Inside the foot of a robot arm, a bundle of soft silicone-insulated wires, 11.6 mm thick and carrying 48 V, rises through the base joint and twists as the arm turns a full turn each way. Something must hold the bundle's lower end, so that neither the twist nor a tug of 20 N reaches the connector. It has to stay with the foot when the arm is lifted off its pedestal. The foot has a 146 mm bore; round it, on the underside, is a recess 176 mm across and 8 mm deep. In the recess floor are two M4 threads, 40 mm from the foot's axis toward the connector and 69 mm to either side. The pedestal's plate closes the recess from below. Cable ties are at hand. One per robot, 300 in a year.

A bar across the bore, screwed to the foot and not to the pedestal, gives the wires an anchor that leaves with the arm. I cut it from 4 mm acetal sheet, which insulates and doesn't chafe soft silicone as a metal edge would. A laser makes the whole outline in one pass, so there is no tool to pay for.

The bar is 14 mm wide and 152 mm long, with round ends that stay inside the 176 mm recess. Its 4.5 mm holes are 138 mm apart. In the 8 mm recess it leaves 4 mm below, enough for low screw heads.

Two slots, 6 × 3 mm and 12 mm apart at the middle, lead a cable tie round 9 mm of material. They leave 8 mm of the width there. A 20 N tug gives 10 × 63 = 630 N mm, or about 30 MPa, roughly half of what acetal bears.

The part in FreeCAD (millimetres):

```python
"""Tie bridge. It spans the foot's bore and takes the twist of the wires, so that the arm comes off with its harness.
The origin is the middle of the bar's underside, 40 mm from the foot's axis; x points toward the connector, z up, and the top face lies against the recess floor."""

import FreeCAD as App
import Part
from FreeCAD import Vector

CLEARANCE = {3: 3.4, 4: 4.5, 5: 5.5, 6: 6.6, 8: 9, 10: 11, 12: 13.5, 16: 17.5}
TIE_BRIDGE = (14, 4)
BRIDGE_SCREW = (40, 69)
TIE_SLOTS = (6, 3, 12)

(wide, thick), (long, narrow, apart) = TIE_BRIDGE, TIE_SLOTS


def slot(length, width, height):
    """A solid with round ends, of this overall length along x, centred on the origin and standing on z = 0."""
    r = width / 2
    c = length / 2 - r
    outline = Part.Wire([
        Part.LineSegment(Vector(-c, -r, 0), Vector(c, -r, 0)).toShape(),
        Part.Arc(Vector(c, -r, 0), Vector(c + r, 0, 0), Vector(c, r, 0)).toShape(),
        Part.LineSegment(Vector(c, r, 0), Vector(-c, r, 0)).toShape(),
        Part.Arc(Vector(-c, r, 0), Vector(-c - r, 0, 0), Vector(-c, -r, 0)).toShape(),
    ])
    return Part.Face(outline).extrude(Vector(0, 0, height))


bridge = slot(2 * BRIDGE_SCREW[1] + wide, wide, thick).rotated(Vector(0, 0, 0), Vector(0, 0, 1), 90)
holes = []
for side in (-1, 1):
    holes.append(Part.makeCylinder(CLEARANCE[4] / 2, thick, Vector(0, side * BRIDGE_SCREW[1], 0)))
    holes.append(slot(long, narrow, thick).translated(Vector(0, side * apart / 2, 0)))

result = bridge.cut(holes)
Part.show(result)
```
